- Lower half of a robot vacuum's drawer: at least 180 ml of dust and 140 ml of water, kept apart.
- Datum: x from the centreline, y rearward from the centre, z above the floor; mm.
- Bay: 226 wide, front seals meet the bin at y 84. Side rails carry it at z 20. A middle rail, 11.6 wide, runs from y 69 to 139 with its top at z 17.75; behind y 131 it tapers, to lead the drawer in. The chassis floor beside it is at z 15.
- Rear: continues the body's round wall, radius 159.6 at z 55.
- A welded top closes it at z 55. A filter tray, 133 × 43, hangs down to z 49.75 over the dust.
- Dirt inlet: 56 × 14, centred at z 42. Water valve: 7 across, at x −92, z 27.
- Latch in the rear wall: plate 30 × 2.4 at y 141.8, moving 3 down on an 8 mm spring at y 151.
- Mop clips grip two round studs, 8 × 5, under (±78, 98.5).
- Owners must see the level. 30,000 a year.

The dust inlet is central, so the dust chamber takes the middle and the water wraps round it. A smoked, transparent grade of ABS (MABS) shows the water through the outer wall, and the dust when the bin is out; a slide forms the flat front with inlet and valve seat.

The dust chamber is 140 × 48 mm. Up to the tray that gives 140 × 48 × 29.75 = 200 ml, and 203 ml with the space beside the tray. The tank has about 5,090 mm² × 33 mm, or 164 ml after draft. The wall between them is 1.7 mm.

Two ribs underneath straddle the middle rail with 0.2 mm of play a side. Over the 59 mm where both run parallel, y 71.6 to 131, that keeps the drawer from jamming askew. The ribs end at z 15.25, which leaves 0.25 mm of play over the chassis floor. Ribs down to z 15 would touch it, and a floor moulded slightly high would then lift the drawer off its side rails. They still overlap the rail by 2.5 mm. A dry well in the rear wall holds latch and spring. Its sill stops the latch after 3 mm, and holes in its floor drain spilt water. The studs are hollow, so they leave no sink marks in the tank's floor.

The part in FreeCAD (millimetres):

```python
"""Bin."""

import math
import FreeCAD as App
import Part
from FreeCAD import Vector

SIDES = (1, -1)  # left, right
DRAFT = 0.6  # degrees, on every hidden wall
WALL = 2
PLAY = 0.25  # between mouldings that move or only meet
LEAD = 0.4  # lead-in chamfers
GLUE = 0.06  # film of adhesive
HEIGHT = 76
SHELL_R = 159.2
BEVEL_Z = 70
LEAN = 1.5  # the side wall flares toward the floor
FLOOR_Z = 12
FLOOR_T = 3
FLOOR_TOP = FLOOR_Z + FLOOR_T


def tan(angle):
    return math.tan(math.radians(angle))


THROAT_HALF = 28
THROAT_Z = 42
THROAT_H = 14
MOUTH_Y = 81
FOAM_FITTED = 3
BIN_HALF = 112.5
BIN_Z = 20
BIN_SEAM = 55
BIN_Y = MOUTH_Y + FOAM_FITTED
DUST_HALF = 70
DUST_REAR = 134
KEEL_Z, KEY_HALF, KEY_FRONT, KEY_REAR = 18, 6, 69, 140  # the chassis' middle rail, which two ribs under the bin straddle
RECESS_HALF = 12
SHELF_Z = 50
LATCH_TRAVEL = 3
LATCH_Y = 151
WEB_Y = 141.8
WEB_T = 2.4
WEB_FOOT = 15
LATCH_SEAT, LATCH_Z = BIN_Z + WALL, SHELF_Z - WALL
VALVE_X = -92
VALVE_Z = 27
VALVE_D = 7
MOP_CLIPS = [(78, 98.5), (-78, 98.5)]
STUD_D = 8
STUD_L = 5


def prism(points, along):
    """Extrudes a closed outline of 3D points."""
    return Part.Face(Part.makePolygon(points + points[:1])).extrude(along)


def pad(x0, x1, y0, y1, z0, z1, draft=DRAFT):
    """A block from z0 to z1; it narrows toward z1."""
    inset = abs(z1 - z0) * tan(draft)
    low, high = (0, inset) if z1 > z0 else (inset, 0)
    # the wedge tapers along y, so it is made lying down and then stood up
    wedge = Part.makeWedge(
        x0 + low, min(z0, z1), -y1 + low, -y1 + high, x0 + high,
        x1 - low, max(z0, z1), -y0 - low, -y0 - high, x1 - high,
    )
    return wedge.rotated(Vector(0, 0, 0), Vector(1, 0, 0), 90)


def peg(x, y, d, z0, z1, draft=DRAFT, lead=LEAD):
    """A round boss, d across at z0, with a lead-in at its tip."""
    r, way = d / 2 - abs(z1 - z0) * tan(draft), math.copysign(1, z1 - z0)
    base, axis, length = Vector(x, y, z0), Vector(0, 0, way), abs(z1 - z0) - lead
    if draft:
        shank = Part.makeCone(d / 2, r, length, base, axis)
    else:
        shank = Part.makeCylinder(r, length, base, axis)
    return shank.fuse(Part.makeCone(r, r - lead, lead, Vector(x, y, z1 - way * lead), axis))


def bore(x, y, d, z0, z1, draft=DRAFT):
    """A hole from its mouth at z0 up to z1."""
    return Part.makeCone(d / 2, d / 2 - (z1 - z0) * tan(draft), z1 - z0, Vector(x, y, z0))


def flare(radius, z):
    """The radius at height z of a wall that has this radius at the bevel."""
    return radius + (BEVEL_Z - z) * tan(LEAN)


def drum(radius):
    """All that lies inside a flared side wall."""
    return Part.makeCone(flare(radius, 0), flare(radius, HEIGHT + 4), HEIGHT + 4)


def bin_inlet():
    box = Part.makeBox(2 * THROAT_HALF, 3, THROAT_H, Vector(-THROAT_HALF, BIN_Y, THROAT_Z - THROAT_H / 2))
    return box.makeFillet(1, [e for e in box.Edges if e.BoundBox.YLength > 2])


def bin_plan(z0, z1):
    """The solid outline of the bin between two heights."""
    body = pad(-BIN_HALF, BIN_HALF, BIN_Y - 5, 170, z0, z1).common(drum(SHELL_R))
    return body.cut(Part.makeBox(340, BIN_Y, z1 - z0, Vector(-170, 0, z0)))


def rear_limit():
    """All that lies inside the inner face of the rear wall."""
    r, depth = flare(SHELL_R, BIN_SEAM) - 1.8, BIN_SEAM - LATCH_SEAT
    return Part.makeCone(r - depth * tan(0.55), r, depth, Vector(0, 0, LATCH_SEAT))


def latch_well(slot, play, more=0.0, draft=0.55):
    """The finger recess, and ahead of it the slot for the latch's web."""
    front, rear = WEB_Y - play - more, WEB_Y + WEB_T + play + more
    recess = pad(-RECESS_HALF - more, RECESS_HALF + more, front, 170, BIN_SEAM, LATCH_SEAT, draft)
    web = pad(-slot - play - more, slot + play + more, front, rear, BIN_SEAM, LATCH_SEAT, draft)
    return recess.fuse(web).removeSplitter()


def tank():
    side, wall = BIN_HALF - WALL - 0.2, WALL - 0.3
    water = pad(-side, side, BIN_Y + WALL, 170, BIN_SEAM, BIN_Z + WALL, 0.55).common(rear_limit())
    # the walls round the dust and the latch thicken toward the floor
    water = water.cut(pad(-DUST_HALF - wall, DUST_HALF + wall, BIN_Y + WALL - 5 * wall, DUST_REAR + wall, BIN_SEAM, BIN_Z + WALL, -0.55))
    return water.cut(latch_well(WEB_FOOT, 0.45, wall, -0.55))


def make_bin():
    """203 ml of dust in the middle, 164 ml of water round it."""
    p = bin_plan(BIN_Z, BIN_SEAM)
    p = p.fuse(pad(-DUST_HALF - 1.7, DUST_HALF + 1.7, BIN_Y, DUST_REAR + 1.7, BIN_Z, KEEL_Z))
    p = p.fuse(pad(-KEY_HALF - WALL, KEY_HALF + WALL, KEY_FRONT, KEY_REAR, BIN_Z, FLOOR_TOP + PLAY))  # clear of the chassis' floor, so that the side rails carry the bin
    p = p.removeSplitter()
    x = -2 * KEY_HALF
    p = p.cut(prism([Vector(x, BIN_Y, BIN_Z), Vector(x, KEY_FRONT, BIN_Z), Vector(x, KEY_FRONT, BIN_Z - 0.3)], Vector(4 * KEY_HALF, 0, 0)))

    # runs on the middle rail
    p = p.cut(Part.makeBox(2 * KEY_HALF, 170, KEEL_Z - FLOOR_TOP, Vector(-KEY_HALF, 0, FLOOR_TOP)))
    p = p.cut(prism(
        [
            Vector(-KEY_HALF - 1, KEY_FRONT - 1, FLOOR_TOP),
            Vector(KEY_HALF + 1, KEY_FRONT - 1, FLOOR_TOP),
            Vector(0, KEY_FRONT + 24, FLOOR_TOP),
        ],
        Vector(0, 0, KEEL_Z - FLOOR_TOP),
    ))

    p = p.cut(pad(-DUST_HALF, DUST_HALF, BIN_Y + WALL, DUST_REAR, BIN_SEAM, KEEL_Z + WALL, 0.55))
    p = p.cut(tank())
    p = p.cut(latch_well(WEB_FOOT, 0.45).common(rear_limit()))
    p = p.cut(pad(0.05 - RECESS_HALF, RECESS_HALF - 0.05, LATCH_Y, 170, BIN_SEAM, LATCH_Z - LATCH_TRAVEL, 0.55))  # its sill stops the latch

    p = p.fuse(peg(0, LATCH_Y, LATCH_SPRING_D - 1.8, LATCH_SEAT, LATCH_SEAT + 6))
    p = p.cut(bore(0, LATCH_Y, 3, BIN_Z, LATCH_SEAT + 4))
    for s in SIDES:
        p = p.cut(Part.makeCylinder(2.5 / 2, LATCH_SEAT - BIN_Z, Vector(s * 8, LATCH_Y, BIN_Z)))  # drains

    p = p.cut(bin_inlet())
    valve_r, valve, inward = (VALVE_D + GLUE) / 2, Vector(VALVE_X, BIN_Y, VALVE_Z), Vector(0, 1, 0)
    p = p.cut(Part.makeCylinder(valve_r, 3, valve, inward))
    p = p.cut(Part.makeCone(valve_r + LEAD, valve_r, LEAD, valve, inward))

    for x, y in MOP_CLIPS:
        p = p.fuse(peg(x, y, STUD_D, BIN_Z, BIN_Z - STUD_L, 0))
        p = p.cut(bore(x, y, STUD_D - 3, BIN_Z - STUD_L, BIN_Z))
    return p.removeSplitter()


LATCH_SPRING_D = 8

result = make_bin()
Part.show(result)
```
